- Closes the edge of a see-through guard round a toothed belt drive, to keep fingers, hair and bedding out.
- Datum: the axis of the upper pulley; u runs to the lower pulley, v square to it.
- Pulleys: 43 over their flanges, at u 0 and 170. The lower one may end up 3 mm further out when the belt is tensioned.
- The belt's runs pass 20 from the centre line.
- Two hexagon pillars, 7 across flats, stand at u 69 and 109, v 34, inside the guard.
- Front and back of the guard are flat sheets with 18 mm between them. They take their outline from this piece, and it is bonded to the front one.
- Load: a knock or a push by hand.
- 30 a year, without a mould.

At this volume a closed band is best made from a flat strip: 3 mm acrylic, 18 mm wide, cut by laser and bent hot over a form. It stays as clear as the sheets it joins, and it bonds to acrylic.

The outline runs from u -30 to 214 and from v -29 to 43. Below the pulleys that leaves 4.5 mm inside. Above them the band stands further off, since the pillars reach v 38 and the inner face lies at 40. The lower end has 19 mm to spare, which takes the pulley's shift.

Bends of 25 mm outer radius follow the upper pulley. The lower end has two facets at 45°, 18 mm each way, with bends of 6 mm. The strip's ends meet in a butt seam with 1 mm open, which takes up errors in bending. It lies on a straight side, away from the bends. Hair can pass a slit of 1 mm, so once the band is bonded to the front sheet, the seam is filled over its whole 18 mm with polymerising acrylic cement, which sets clear. Tape inside and outside holds the cement until it has set, and what stands proud at the rear edge is trimmed flush, so that the back sheet lies flat. The band is annealed after bending, or the cement could craze its laser-cut ends.

CAD program (build123d, mm):

```python
"""Guard rim."""

from math import sqrt
from build123d import *

GUARD_DEPTH = 18
RIM_T = 3
GUARD_R = 25
GUARD_FACET, FACET_R = 18, 6
GUARD_BACK, GUARD_NOSE, GUARD_LOW, GUARD_HIGH, RIM_START, RIM_SEAM = -30, 214, -29, 43, 8, 1


def rectangle(x0, x1, y0, y1, corner=0):
    with BuildSketch() as sketch:
        with Locations(((x0 + x1) / 2, (y0 + y1) / 2)):
            Rectangle(x1 - x0, y1 - y0)
        if corner:
            fillet(sketch.vertices(), corner)
    return sketch.sketch


def guard_blank(inset=0):
    """Round at the upper pulley, with two facets at the lower one."""
    with BuildSketch() as sketch:
        add(rectangle(GUARD_BACK + inset, GUARD_NOSE - inset, GUARD_LOW + inset, GUARD_HIGH - inset))
        chamfer(sketch.vertices().group_by(Axis.X)[-1], GUARD_FACET - inset * (2 - sqrt(2)))
        fillet(sketch.vertices().sort_by(Axis.X)[2:], FACET_R - inset)
        fillet(sketch.vertices().group_by(Axis.X)[0], GUARD_R - inset)
    return sketch.sketch


with BuildPart() as part:
    with BuildSketch():
        add(guard_blank())
        add(guard_blank(RIM_T), mode=Mode.SUBTRACT)
        # the butt seam, filled with acrylic cement once the band is bonded to the front sheet
        add(rectangle(RIM_START - RIM_SEAM, RIM_START, 0, GUARD_HIGH), mode=Mode.SUBTRACT)
    extrude(amount=-GUARD_DEPTH)

result = part.part
```
